- One of two upright plates that hold a drone's nose camera between them and let the pilot set its tilt from 10 to 45° up.
- Datum: the tilt axis, with distances ahead, behind, above and below in mm.
- The camera, 19 wide and 7 g, has two M2 threads on each side: one on the axis, the other 6.5 away, straight below it at 25° tilt. Screws are 5 long, on 0.5 wave washers; the threads are 3.5 deep.
- Floor plate, 2.5 thick: top face 15 below. Roof plate, 2 thick: underside 13 above. Both have a slot 1.55 x 9.55, centred 5 behind.
- Posts stand in line with the plate: their near faces are 12.5 ahead and 22.5 behind.
- The setting must survive vibration and knocks.
- 4,000 a year; no carbon-fibre sheet in stock.

Both sides can be one flat piece, so I rout it from 1.5 mm phenolic laminate with a 1.5 mm cutter. At that thickness the screws reach 3 mm into the camera and do not bottom.

Tilt comes from a 2.2 mm pivot hole and an arc slot of 6.5 mm radius. With the screw's play counted, the slot's ends stop the camera at 10 and 45°. Tightening both screws on their washers holds any angle between.

A 9.5 mm tab at top and bottom stands in the slots and ends 0.2 mm short of the plates' outer faces. The shoulders are 28.1 mm apart, against 28 mm between floor and roof, so the roof's screws clamp the plate and it cannot rattle. Reliefs of 0.8 mm radius at the tab roots let the shoulders seat fully.

The plate is 32 mm long at the top, more than 1 mm short of the post at each end, and is waisted between to save weight.

The model, in build123d:

```python
"""Camera plate. Drawn flat: x runs toward the drone's tail, and y up. The tilt axis is at x = -55, y = 21."""

from build123d import *

MAIN_T = 2.5
TOP_T = 2
CHEEK_T = 1.5
LONG_POST = 28
ARM_Z = 6
LOWER_Z = ARM_Z - MAIN_T
TOP_Z = ARM_Z + LONG_POST
ROOF_Z = TOP_Z + TOP_T
M2_CLEAR = 2.2
CAM_Y = -55
CAM_Z = 21
CAM_TILT = 25
CAM_RANGE = (10, 45)
CAM_SCREW_R = 6.5
CHEEK_TAB_Y = -50
CHEEK_TAB = 9.5
RELIEF_R = 0.8
CHEEK_NIP = 0.05  # each shoulder stands so much beyond the standoffs, so that the two plates clamp the cheek
CHEEK_FRONT, CHEEK_REAR, CHEEK_WAIST = -66.5, -33.5, (-62.5, -42)


def rounded(corners, plane=Plane.XY):
    """A sketch of straight sides through corners (x, y, radius)."""
    if sum(a[0] * b[1] - b[0] * a[1] for a, b in zip(corners, corners[1:] + corners[:1])) < 0:
        corners = corners[::-1]
    with BuildSketch(plane) as sketch:
        with BuildLine():
            FilletPolyline(*[corner[:2] for corner in corners], radius=[corner[2] for corner in corners], close=True)
        make_face()
    return sketch.sketch


def drill(points, diameter):
    """A sketch of round holes."""
    with BuildSketch() as sketch:
        with Locations(*points):
            Circle(diameter / 2)
    return sketch.sketch


a, b, middle = CHEEK_TAB_Y - CHEEK_TAB / 2, CHEEK_TAB_Y + CHEEK_TAB / 2, (ARM_Z + TOP_Z) / 2
low, foot, head, high, notch = LOWER_Z + 0.2, ARM_Z - CHEEK_NIP, TOP_Z + CHEEK_NIP, ROOF_Z - 0.2, 2 * RELIEF_R + 0.1
bottom = [(CHEEK_FRONT, foot, 1), (a - notch, foot, 0), (a - notch, foot + 1, RELIEF_R), (a, foot + 1, RELIEF_R), (a, low, 0.5),
          (b, low, 0.5), (b, foot + 1, RELIEF_R), (b + notch, foot + 1, RELIEF_R), (b + notch, foot, 0), (CHEEK_REAR - 4, foot, 1)]
top = [(CHEEK_REAR, head, 1), (b + notch, head, 0), (b + notch, head - 1, RELIEF_R), (b, head - 1, RELIEF_R), (b, high, 0.5),
       (a, high, 0.5), (a, head - 1, RELIEF_R), (a - notch, head - 1, RELIEF_R), (a - notch, head, 0), (CHEEK_FRONT, head, 1)]
with BuildPart() as plate:
    extrude(rounded(bottom + [(CHEEK_WAIST[1], middle, 12)] + top + [(CHEEK_WAIST[0], middle, 20)]), CHEEK_T)
    extrude(drill([(CAM_Y, CAM_Z)], M2_CLEAR), CHEEK_T, mode=Mode.SUBTRACT)
    with BuildSketch():
        with BuildLine(mode=Mode.PRIVATE) as path:
            CenterArc((CAM_Y, CAM_Z), CAM_SCREW_R, -90 + CAM_TILT - CAM_RANGE[1] + 0.8, CAM_RANGE[1] - CAM_RANGE[0] - 1.6)
        SlotArc(path.edge(), M2_CLEAR)  # its ends stop the tilt
    extrude(amount=CHEEK_T, mode=Mode.SUBTRACT)

result = plate.part
```
